Under a spinning wafer, a round plate carries the rinse nozzles and keeps solvent out of the spindle below; 200 are needed a year. From the spindle's axis and the motor's top face, it meets a 39.94 mm spigot 1.7 mm high and four M4 threads on a 108 mm circle, the first at 12°; a 19 mm shaft; the chuck's turning hood, 28 mm inside, open downward from 11 mm up and roofed at 15 mm; three 5 mm lift pins on a 150 mm circle, at 90°, 210° and 330°; two rinse jets with 10.05 mm spigots on a 192 mm circle, at 135° and 315°, and two like feed bushes at (±80, 52) mm; and two nozzle rails at 0° and 180°, held by M3 screws at 27 and 93 mm radius, each with an M3 sensor at 102.2 mm. A removable cup surrounds it with a bore of 237.6 mm, and rinse drips from the edge of a second, inner cup at 108 mm radius.

Solvent will land on this plate, so its shape is mostly about where the liquid goes. It is turned from aluminium 6061-T6, 234 mm across and 8 mm thick, and leaves 1.8 mm round it for lifting the cup out.

Round the shaft a collar of 26 mm rises 6 mm above the plate. The chuck's hood overlaps it by 3 mm with a 1 mm gap, so liquid would have to climb to reach the bearing, and nothing rubs.

A gutter 8 mm wide and 3 mm deep runs from 105.5 to 113.5 mm radius, under the inner cup's dripping edge. It empties through one M6 port at 120°.

A 40 mm recess beneath centres the plate on the motor, and with it the nozzles on the wafer. Jets and bushes are pressed into 10 mm holes, whose 8 mm depth holds them upright. Three more such holes take bushes for the lift pins, bored 7 mm to leave 1 mm all round. These stand 3 mm above the top, because through holes flush with it, solvent lying on the plate would run down the pins and past the motor. They are asked of the feed bushes' designer, with the same 10.05 mm spigot, 8 mm long, and a collar 12 mm across and 3 mm high. The four M4 heads are sunk below the top.

The model, in CadQuery:

```python
"""Cup base. Rinse that runs back down the inner cup drips into the gutter. The motor's top face lies at z = 167."""

import cadquery as cq

CLEAR = {4: 4.5}
COUNTERBORE = {4: 8}
SINK = {4: 4.5}  # its depth
LIQUID_PORT = 6
FLANGE_Z, FLANGE_SPIGOT, SPIGOT_H, SHAFT_WAY = (150, 167), 40, 2, 21
# Circles of holes: radius, start angle, sweep, count
CUP_BASE_BOLTS = (108 / 2, 12, 360, 4)
NOSE_Z = 181
CUP_BASE_D, CUP_BASE_TOP = 234, 175
GUTTER_D, GUTTER_W, GUTTER_FLOOR = 219, 8, CUP_BASE_TOP - 3
GUTTER_DRAIN = (GUTTER_D / 2, 120, 360, 1)
PIN_CIRCLE = 150
LIFT_PINS = (PIN_CIRCLE / 2, 90, 360, 3)
PIN_BUSH = 10  # pressed-in bushes, bored 7, stand 3 above the top and keep solvent out of the pins' way
JETS = (192 / 2, 135, 360, 2)
JET_SPIGOT = 10
FEEDS = [(80, 52), (-80, 52)]
BEVEL_RAIL = (22, 100)
BEVEL_RAIL_SCREWS = (27, 93)
FIBRE_HEADS = BEVEL_RAIL[1] + 2.2  # radius at which the two sensors' holes lie

foot, top = FLANGE_Z[1], CUP_BASE_TOP
gutter_inner, gutter_outer = (GUTTER_D - GUTTER_W) / 2, (GUTTER_D + GUTTER_W) / 2

base = (
    cq.Workplane("XZ")
    .polyline([
        (SHAFT_WAY / 2, foot + SPIGOT_H),
        (FLANGE_SPIGOT / 2, foot + SPIGOT_H),
        (FLANGE_SPIGOT / 2, foot + 0.5),
        (FLANGE_SPIGOT / 2 + 0.5, foot),
        (CUP_BASE_D / 2, foot),
        (CUP_BASE_D / 2, top - 1),
        (CUP_BASE_D / 2 - 1, top),
        (gutter_outer, top),
        (gutter_outer, GUTTER_FLOOR),
        (gutter_inner, GUTTER_FLOOR),
        (gutter_inner, top),
        (13, top),
        (13, NOSE_Z),
        (SHAFT_WAY / 2, NOSE_Z),
    ])
    .close()
    .revolve(360, (0, 0, 0), (0, 1, 0))
)

result = (
    base.copyWorkplane(cq.Workplane("XY", origin=(0, 0, top)))
    .polarArray(*GUTTER_DRAIN).hole(LIQUID_PORT)
    .polarArray(*CUP_BASE_BOLTS).cboreHole(CLEAR[4], COUNTERBORE[4], SINK[4])
    .polarArray(*LIFT_PINS).hole(PIN_BUSH)
    .polarArray(*JETS).hole(JET_SPIGOT)
    .pushPoints(FEEDS).hole(JET_SPIGOT)
    .pushPoints([(x, 0) for r in (*BEVEL_RAIL_SCREWS, FIBRE_HEADS) for x in (r, -r)]).hole(3)
)
```
